This closes a cleaning robot's vacuum duct (2.1 kPa) and carries fan, main board and battery. Origin: body's middle on the glass, z up, mm; * repeats turned 180° about z.

Below:
- Duct wall*: top z=33, outer face with corners (37,-37.5), (37,-63.3), (72,-63.3), (105.3,-10), (105.3,26.5), (0,44.5), rounded to radius 5, 5, 6, 31, 31, 100; gasket 1 mm.
- Posts for 2.9 mm screws*: z=34, (110.5,8), (84,-54), (62,39.2), (26,-45).
- Motor*: 27.7 across, x=54, z=35, y=-19 to -57. Gears reach z=42.

Above:
- Impeller: 67 across, rivet heads down to z=36.9; intake collar 26.6 across, down to z=35.9.
- Fan housing: flange z=45.2 on a 1 mm gasket, radius 36.7 to 39.9; four 2.9 mm screws at radius 44.5, from 45°.
- Main board: underside z=49, 2.2 mm screws (51,27), (84,25), (98,-10), (77,-41).
- Battery: 29 x 55 x 21.5 at (-57.5,-11.5) on 1 mm tape; live switch tags hang at its -x side.
- Pressure tube, to suit 3 mm ports, at (42.5,24).

60,000 yearly.

The gears reach z = 42, so I set the roof's underside at 42.4 and its top at 44.2. Only the motors stand higher, and each gets a hump with 0.5 mm of clearance. The whole piece is one ABS moulding with 1.8 mm walls.

The impeller runs in a well sunk to z = 36.2, which saves height. The well's inlet is 27.8 mm across, so the intake collar turns in it with a 0.6 mm gap and little air slips back. A flared mouth below leads the air in.

Every boss for fan and board is blind, because a through hole would leak into the duct. Two plain posts support the board near its plugs. A nipple takes the pressure tube.

Two ribs form the battery's cradle. The front one is 8 mm high. The rear one rises 1 mm above the pack, with two braces, and parts it from the switch's tags. A grid of low ribs stiffens the flat roof over each wheel.

CAD program (CadQuery, mm):

```python
"""Duct cover. ."""

import math
import cadquery as cq

AXIS_X = 74  # wheel axes, and the centres of the body's round ends
WALL = 1.8
RIB = 1.2
DRAFT = 0.75
BIG = (2.9, 9.5, 5.5, 2.4, 2.3, 6, 3.2)
SMALL = (2.2, 6.5, 4.2, 1.8, 1.75, 4.6, 2.4)
WORM_X = 20
WORM_Z = 35
MOTOR_D = 27.7
MOTOR_L = 37.8
MOTOR_Y = -19
DUCT = [(37, -37.5, 5), (37, -63.3, 5), (72, -63.3, 6), (105.3, -10, 31), (105.3, 26.5, 31), (0, 44.5, 100)]
DUCT_Z = 33
GASKET_GAP = 1
FLANGE = 1
COVER_Z, COVER_TOP_Z = DUCT_Z + GASKET_GAP, 44.2
COVER_SCREWS = [(110.5, 8), (84, -54), (62, 39.2), (26, -45)]
SCREW_WALLS = [(104.630, 6.759), (79.548, -51.219), (61.120, 34.052), (25.010, -39.768)]  # the duct's outline nearest each screw
NIPPLE, NIPPLE_D, NIPPLE_H = (42.5, 24), 3, 5  # vacuum tap
FAN_R, FAN_FLOOR_Z, INLET_R = 36.5, 36.2, 13.9
HOUSING_Z = COVER_TOP_Z + GASKET_GAP
FAN_BOLT_R = 44.5
FAN_BOSS_L = 10
BATTERY = (29, 55, 21.5)
BATTERY_AT = (-57.5, -11.5)
CRADLE_H = 8
CRADLE_PLAY = 0.6
TAPE_T = 1
BATTERY_TOP_Z = COVER_TOP_Z + TAPE_T + BATTERY[2]
MAIN_Z = 49
MAIN_HOLES, MAIN_RESTS = [(51, 27), (84, 25), (98, -10), (77, -41)], [(53, -12), (53, 1.7)]
FAR = 120  # beyond any face


def polar(r, angle):
    return r * math.cos(math.radians(angle)), r * math.sin(math.radians(angle))


def both_ends(places):
    """The places of the front half, and the same turned half round the fan."""
    return [(s * x, s * y) for s in (1, -1) for x, y in places]


def posts(places, d, tip, root, draft=DRAFT):
    """Bosses, or the cores of holes: d across at the tip, wider by the draft toward the root."""
    long = abs(root - tip)
    wide = d / 2 + long * math.tan(math.radians(draft))
    post = cq.Solid.makeCone(d / 2, wide, long, cq.Vector(0, 0, tip), cq.Vector(0, 0, root - tip))
    return cq.Workplane("XY").pushPoints(places).eachpoint(lambda loc: post.moved(loc))


def pilots(places, screw, mouth, bottom):
    """Pilot holes for thread-forming screws, with a lead-in; the draft leaves them at size in the middle of the screw's grip."""
    way, draft = math.copysign(1, mouth - bottom), 0.55
    core = screw[4] - 2 * (abs(mouth - bottom) - screw[0]) * math.tan(math.radians(draft))
    return posts(places, core, bottom, mouth, draft).add(posts(places, screw[4], mouth - 0.4 * way, mouth, 40))


def ribs(lines, root, tip, thick=RIB):
    """Straight ribs along x or y between pairs of points, of that thickness at the tip."""
    wide = thick + 2 * abs(tip - root) * math.tan(math.radians(0.6))
    solids = cq.Workplane("XY")
    for a, b in lines:
        solids.add(
            cq.Workplane("XY", origin=((a[0] + b[0]) / 2, (a[1] + b[1]) / 2, root))
            .rect(abs(b[0] - a[0]) or wide, abs(b[1] - a[1]) or wide)
            .extrude(tip - root, taper=0.6)
        )
    return solids


def fin(side, root, tip, thick=RIB):
    """A radial rib along +x, with that outline of (radius, level) corners seen from its side."""
    return (
        cq.Workplane("XZ")
        .polyline(side)
        .close()
        .extrude(2 * thick, both=True)
        .intersect(ribs([((0, 0), (FAR, 0))], root, tip, thick))
    )


def duct_plan(grow, level):
    """The duct's outline at that level, moved outward by grow."""
    corners = [(s * x, s * y, r) for s in (1, -1) for x, y, r in DUCT]
    plan = cq.Face.makeFromWires(cq.Wire.makePolygon([cq.Vector(x, y, 0) for x, y, r in corners], close=True))
    for x, y, r in corners:
        corner = min(plan.Vertices(), key=lambda v: math.dist((v.X, v.Y), (x, y)))
        plan = plan.fillet2D(r, [corner])
    outline = plan.outerWire().offset2D(grow, "arc")[0]
    return cq.Workplane("XY", obj=outline.translate(cq.Vector(0, 0, level))).toPending()


FAN_BOLTS = [polar(FAN_BOLT_R, 45 + 90 * k) for k in range(4)]
MOTOR_X = AXIS_X - WORM_X


def cover_body(inset):
    """The duct cover above its flange, with a hump over each motor and the fan's well; or the body inset inside it."""
    grow = WALL - inset
    block = (
        cq.Workplane("XY", origin=(MOTOR_X, MOTOR_Y - MOTOR_L / 2, COVER_TOP_Z - 3))
        .rect(2 * MOTOR_D, MOTOR_L + 1.1 + 2 * grow)
        .extrude(60 - (COVER_TOP_Z - 3), taper=1)
    )
    hump = (
        cq.Workplane("XZ", origin=(MOTOR_X, MOTOR_Y + 0.6 + grow, WORM_Z))
        .circle((MOTOR_D + 1) / 2 + grow)
        .extrude(MOTOR_L + 1.4 + 2 * grow)
        .intersect(block)
    )
    bottom = COVER_Z - bool(inset)
    return (
        duct_plan(0.1 - inset, bottom)
        .extrude(COVER_TOP_Z - inset - bottom, taper=DRAFT)
        .union(hump)
        .union(hump.rotate((0, 0, 0), (0, 0, 1), 180))
        .cut(posts([(0, 0)], 2 * (FAN_R + inset), FAN_FLOOR_Z - inset, COVER_TOP_Z, 1))
    )


screws, under = both_ends(COVER_SCREWS), COVER_TOP_Z - WALL
cover = cover_body(0).union(duct_plan(FLANGE, COVER_Z).extrude(WALL))
for (x, y), (wall_x, wall_y) in zip(screws, both_ends(SCREW_WALLS)):
    lug = (
        cq.Workplane("XY", origin=((x + wall_x) / 2, (y + wall_y) / 2, COVER_Z))
        .slot2D(
            math.dist((x, y), (wall_x, wall_y)) + BIG[5] + 1,
            BIG[5] + 1,
            math.degrees(math.atan2(y - wall_y, x - wall_x)),
        )
        .extrude(WALL)
    )
    cover = cover.union(lug)
cover = cover.cut(cover_body(WALL))
cover = cover.cut(cq.Workplane("XY", origin=(0, 0, COVER_Z)).pushPoints(screws).circle(BIG[6] / 2).extrude(WALL))

# fan inlet with its bell mouth
inlet = (
    cq.Workplane("XZ")
    .polyline([
        (INLET_R, FAN_FLOOR_Z),
        (INLET_R, FAN_FLOOR_Z - 2.5),
        (INLET_R + 1.2, FAN_FLOOR_Z - 4),
        (INLET_R + 2.2, FAN_FLOOR_Z - 4),
        (INLET_R + 2.3, FAN_FLOOR_Z),
    ])
    .close()
    .revolve(360, (0, 0, 0), (0, 1, 0))
)
cover = cover.union(inlet)
cover = cover.cut(cq.Workplane("XY", origin=(0, 0, FAN_FLOOR_Z - 4)).circle(INLET_R).extrude(4))

# blind bosses for the fan housing and the main board
cover = (
    cover.union(posts(FAN_BOLTS, BIG[5], HOUSING_Z - FAN_BOSS_L, under + 1))
    .union(posts(FAN_BOLTS, BIG[5], HOUSING_Z, under + 1))
    .cut(pilots(FAN_BOLTS, BIG, HOUSING_Z, HOUSING_Z - FAN_BOSS_L + 1.4))
    .union(posts(MAIN_HOLES, SMALL[5], MAIN_Z, under + 1))
    .cut(pilots(MAIN_HOLES, SMALL, MAIN_Z, under + 1.1))
    .union(posts(MAIN_RESTS, 2.4, MAIN_Z, under + 1))
)

# vacuum tap
cover = cover.union(posts([NIPPLE], NIPPLE_D, COVER_TOP_Z + NIPPLE_H, under + 1))
cover = cover.cut(cq.Workplane("XY", origin=(*NIPPLE, under)).circle(1.2 / 2).extrude(WALL + NIPPLE_H))

# battery cradle; its rear wall stands as high as the pack, and keeps the rocker's tags off it
x, y = BATTERY_AT
side, foot, guard = BATTERY[0] / 2 + CRADLE_PLAY + RIB / 2, under + 1, BATTERY_TOP_Z + 1
for s, top in ((1, COVER_TOP_Z + CRADLE_H), (-1, guard)):
    cover = cover.union(ribs([((x + s * side, y - 14), (x + s * side, y + 22))], foot, top))
brace = fin([(0, foot), (4.6, foot), (4.4, COVER_TOP_Z + 3), (0.8, guard - 3), (0, guard - 3)], foot, guard)
for along in (-11, 19):
    cover = cover.union(brace.rotate((0, 0, 0), (0, 0, 1), 180).translate((x - side, y + along, 0)))

# ribs over the wheels
grid = [((80, v), (100, v)) for v in (-4, 8)] + [((u, -20), (u, 18)) for u in (80, 92)]
cover = cover.union(ribs([[(s * u, s * v) for u, v in line] for line in grid for s in (1, -1)], under + 1, COVER_TOP_Z + 1.5))

result = cover
```
